- Covers an LED matrix in the key deck of an outdoor robot, so that its figures can be read in daylight.
- Datum: centre of the deck's opening; z = 0 at the deck's upper face.
- The deck is ASA, 3 mm thick. The opening is 26.3 x 40.3 mm with corners of about 3 mm.
- From below, a rebate 30.4 x 44.4 mm and 1.2 mm deep surrounds the opening.
- A soft silicone mat lies against the deck's underside at z −3, so nothing may stand below that.
- Water and dirt must not collect on top. A thumb may press on it with 50 N.
- Rain, sun and wiping with a cloth.
- One per robot, 40,000 a year.

Clear polycarbonate stands up to a thumb or a dropped tool, and a polished mould gives it optical faces without further work. It must be a UV-stabilised grade, as plain polycarbonate yellows in the sun.

The pane is 26 x 40 mm and 3 mm thick, so it lies flush with the deck above and with its underside below. No edge collects dirt, and the mat can lie flat. Its sides have 1° of draft and leave 0.15 to 0.2 mm to the opening.

A flange 1.2 mm thick and 1.6 mm wide fills the depth of the rebate. It locates the pane in height, keeps it from coming out upward and gives the glue its surface. About 200 mm² of it lies under the deck, so a push of 50 N loads the joint with 0.25 MPa even without the mat's support. In the rebate 0.6 mm stays free all round for surplus glue. The flange is also where the gate goes, out of sight under the deck.

CAD program (build123d, mm):

```python
"""Display window, drawn in its place in the robot: the centre of the deck's opening is at x = 52, y = 0, and the deck's upper face at z = 270."""

import math
from build123d import *

WALL = 3
DRAFT = 1
DECK_Z = 270
MATRIX_X, MATRIX = 52, (26, 40)


def slope(degrees):
    return math.tan(math.radians(degrees))


def outline(corners, grow=0, at=Plane.XY):
    """A face from (u, v) or (u, v, radius) corners, offset outward by grow."""
    points = [Vector(c[0], c[1]) for c in corners]
    hand = math.copysign(1, sum(a.cross(b).Z for a, b in zip(points, points[1:] + points[:1])))
    runs = []
    for k, corner in enumerate(corners):
        before, after = (points[k] - points[k - 1]).normalized(), (points[(k + 1) % len(points)] - points[k]).normalized()
        n1, n2 = (Vector(t.Y, -t.X) * hand for t in (before, after))
        tip = points[k] + (n1 + n2) * (grow / (1 + n1.dot(n2)))
        turn = math.atan2(before.cross(after).Z, before.dot(after))
        radius = corner[2] if len(corner) > 2 else 0
        if radius:
            radius = max(radius + math.copysign(1, turn * hand) * grow, 0.3)
            reach, inward = radius * math.tan(abs(turn) / 2), (after - before).normalized()
            runs.append((tip - before * reach, tip + inward * radius * (1 / math.cos(turn / 2) - 1), tip + after * reach))
        else:
            runs.append((tip,))
    edges = []
    for run, following in zip(runs, runs[1:] + runs[:1]):
        run, start = [at.from_local_coords(p) for p in run], at.from_local_coords(following[0])
        edges += [Edge.make_three_point_arc(*run)] * (len(run) == 3) if len(run) == 3 else []
        edges.append(Edge.make_line(run[-1], start))
    return Face(Wire(edges))


def prism(corners, z0, z1, draft=0, grow=0, at=Plane.XY, true_at=None):
    """The outline from z0 to z1. It has its size at true_at (or z0), and shrinks upward by the draft."""
    level = z0 if true_at is None else true_at
    low, high = (outline(corners, grow - (z - level) * slope(draft), at.offset(z)) for z in (z0, z1))
    return Solid.make_loft([low.outer_wire(), high.outer_wire()], ruled=True) if draft else Solid.extrude(low, at.z_dir * (z1 - z0))


def oblong(x, y, long, wide, r=0):
    return [(x + a * long / 2, y + b * wide / 2, r) for a, b in ((-1, -1), (1, -1), (1, 1), (-1, 1))]


pane = oblong(MATRIX_X, 0, *MATRIX, 3)
with BuildPart() as window:
    add(prism(pane, DECK_Z - WALL, DECK_Z, DRAFT))
    add(prism(pane, DECK_Z - WALL, DECK_Z - WALL + 1.2, grow=1.6))

result = window.part
```
